At the rear of a field robot's deck, a computer box needs a roof against showers and a wall to hold it. Datum is the wall's outer face at deck level, in the middle. M5 bolts hold the part to the deck at x ±108, 17 mm forward. The box is 144 mm wide, 118 mm deep and 66 mm high, with its underside 101 mm up; four M4 screws enter its back at x ±50, 123 and 153 mm up, and printing leaves its height uncertain by 1 mm. Its lid is lifted and drawn out sideways, and leads plug into its front. The computer box stands on a printed speaker box, whose plinth is 146 mm wide and begins 38 mm forward. A stop button for a 16.2 mm hole sits 44 mm up and takes a 100 N slap. Stay within 300 mm width. One is needed a year.

Wall, roof, drip lip and foot come from one sheet of 1.5 mm DC01 with three bends, so no seam lies over the computer. The sides stay open for the lid.

The roof is 209 mm up and 150 mm deep, 30 mm past the box's front, and a 40 mm lip hangs down there to shield the plugs. The part is 282 mm wide. Its foot reaches 55 mm forward and has a notch 150 mm wide and 35 mm deep that clears the plinth. The slap bends the wall with 100 × 44 = 4,400 N mm; if half the width carries it, that is 4,400 / (141 × 1.5² / 6) = 83 MPa. The box's screw holes are slots with 2 mm of upright travel, since the box finds its own height. Free edges are broken by 0.3 mm and the lip's corners rounded, because people reach in here.

The part in CadQuery (millimetres):

```python
"""Canopy."""

import cadquery as cq

SIDES = (-1, 1)
CLEAR = {2.2: 2.4, 2.5: 2.9, 2.9: 3.2, 3: 3.4, 4: 4.5, 5: 5.5, 6: 6.6, 8: 8.4}  # clearance holes
EDGE_BREAK = 0.3  # on rims that a hand meets and no tumbler takes
DECK_L = 350
DECK_TOP = 116
PLATE_IN = 138
ANGLE_HOLE = 30
ANGLE_YS = (15, 333)
ANGLE_BOLT_X = PLATE_IN - ANGLE_HOLE
CANOPY_W, CANOPY_H, CANOPY_ROOF, CANOPY_LIP, CANOPY_FOOT, CANOPY_T, CANOPY_BEND = 282, 209, 150, 40, 55, 1.5, 1.5
STOP_Z, STOP_HOLE, WALL_SLOT = 160, 16.2, 2  # the stop button sits near the wall's foot, where a slap can't bend it
FOOT_NOTCH = (150, 35)  # in the foot, round the speaker box's plinth
CORNER_R = 2  # on the corners of sheet that a hand can meet
PLINTH_H = 13
PLINTH_R = 4
BOX_Z = DECK_TOP + PLINTH_H
SPEAKER_BOX = (146, 120, 88)
COMPUTER_Z = BOX_Z + SPEAKER_BOX[2]
WALL_SCREWS = [(s * 50, z) for z in (22, 52) for s in SIDES]

deburred = True

t = CANOPY_T
lip_end = CANOPY_H - CANOPY_LIP

# a folded tube, opened between the foot's front edge and the lip's lower edge
opening = cq.Workplane(origin=(0, -CANOPY_ROOF, 0)).box(
    CANOPY_W, CANOPY_ROOF - CANOPY_FOOT, lip_end, centered=(True, False, False)
)
notch = (
    cq.Workplane(origin=(0, -CANOPY_FOOT, 0))
    .box(FOOT_NOTCH[0], 2 * FOOT_NOTCH[1], t, centered=(True, True, False))
    .edges("|Z")
    .fillet(PLINTH_R)
)
canopy = (
    cq.Workplane(origin=(0, -CANOPY_ROOF, 0))
    .box(CANOPY_W, CANOPY_ROOF, CANOPY_H, centered=(True, False, False))
    .edges("|X")
    .fillet(CANOPY_BEND + t)
    .faces("<X or >X")
    .shell(-t)
    .cut(opening)
    .cut(notch)
)

# the lip's lower corners
canopy = (
    canopy.edges("|Y")
    .edges(cq.selectors.BoxSelector((-CANOPY_W, -CANOPY_ROOF, lip_end - 1), (CANOPY_W, t - CANOPY_ROOF, lip_end + 1)))
    .fillet(CORNER_R)
)
if deburred:  # all edges but those across the sheet and along the bends
    canopy = canopy.edges().filter(lambda e: round(e.Length(), 2) not in (t, CANOPY_W)).chamfer(EDGE_BREAK)

angle_holes = (
    cq.Workplane("XY")
    .pushPoints([(s * ANGLE_BOLT_X, ANGLE_YS[1] - DECK_L) for s in SIDES])
    .circle(CLEAR[5] / 2)
    .extrude(t)
)
wall_slots = (
    cq.Workplane("XZ")
    .pushPoints([(x, z + COMPUTER_Z - DECK_TOP) for x, z in WALL_SCREWS])
    .slot2D(WALL_SLOT + CLEAR[4], CLEAR[4], 90)  # the computer box finds its own height
    .extrude(t)
)
stop_hole = cq.Workplane("XZ").center(0, STOP_Z - DECK_TOP).circle(STOP_HOLE / 2).extrude(t)

result = canopy.cut(angle_holes).cut(wall_slots).cut(stop_hole)
```
